Design the plate from which a survey drone's camera or other payload hangs. It is carried from above by soft dampers and must stay captive if they tear. Positions are in mm from the plate's centre, x across and y along the aircraft.

- Dampers: four, M4 threads, at 60 x 100.
- Camera: four M3 threads in its top, at 44 x 56, screwed from above.
- Captive posts: four, 6 diameter, at 86 x 80, running down past the plate. It may move 2 sideways before it touches them.
- Round each post, 3 below the plate, lies a rubber pad of 16 outside diameter that catches it.
- Room: walls at x ±53.
- Payload up to 2.5 kg; in a touchdown at 1 m/s each pad pushes up with about 150 N.
- Dry, warm, vibrating at 100 Hz.
- 200 plates a year.

The landing load sets the thickness, not the 25 N of hanging weight. A pad pushes with 150 N some 21 mm outboard of the camera screws, or 3,150 N mm. Spread over half the plate's length, less a screw hole, 2 mm sheet sees 3,150 / (55.6 × 4 / 6) = 85 MPa. Where an ear joins the body, 10 mm of metal is left beside the eye and sees 150 × 4 / (10 × 4 / 6) = 90 MPa. The highest stress lies between the screw rows, where the moment runs on to the other side and the opening leaves it only a strip of (118 - 76) / 2 = 21 mm at each end. Where the payload's top does not back the plate, that strip sees 3,150 / (21 × 4 / 6) = 225 MPa. Aluminium 6061-T6 yields at about 275 MPa, or 1.2 times that: the plate holds, but the opening must not be made any longer.

The body is 78 x 118 mm, just enough to surround the damper holes. Four rounded ears reach out to the posts and make it 102 mm wide, which leaves 2 mm to each wall. Each ear has a 10 mm eye: the 6 mm post plus 2 mm of play all round. The closed eye keeps the plate on its posts if a damper fails. The ear's 16 mm rounding matches the pad beneath it, so the rubber bears on metal right out to its edge.

A 30 x 76 mm opening lies between the screw rows. The part is laser-cut flat and anodised.

The part in CadQuery (millimetres):

```python
"""Payload plate. Its four eyes go round the stop posts, so that it stays captive without its dampers."""

import cadquery as cq

M3_CLEAR = 3.4
M4_CLEAR = 4.5
BUFFER_PITCH = (60, 100)
PLATE = 2
STOP_POST, STOP_PITCH, STOP_PAD, STOP_PLAY = (6, 30), (86, 80), (16, 8, 10), 2  # the plate lands on four rubber pads after 3 of travel, and meets their posts sideways
PAYLOAD_PLATE = (78, 118)
CAMERA_PITCH = (44, 56)


def corners(pitch, y=0):
    return [(a * pitch[0] / 2, y + b * pitch[1] / 2) for a in (1, -1) for b in (-1, 1)]


window = cq.Workplane("XY").rect(30, 76).extrude(-PLATE).edges("|Z").fillet(10)

plate = (
    cq.Workplane("XY")
    .rect(*PAYLOAD_PLATE)
    .extrude(-PLATE)
    .edges("|Z")
    .fillet(9)
    .pushPoints([(0, -STOP_PITCH[1] / 2), (0, STOP_PITCH[1] / 2)])
    .slot2D(STOP_PITCH[0] + STOP_PAD[0], STOP_PAD[0])
    .extrude(-PLATE)
    .cut(window)
    .pushPoints(corners(STOP_PITCH))
    .hole(STOP_POST[0] + 2 * STOP_PLAY)
    .pushPoints(corners(BUFFER_PITCH))
    .hole(M4_CLEAR)
    .pushPoints(corners(CAMERA_PITCH))
    .hole(M3_CLEAR)
)

result = plate
```
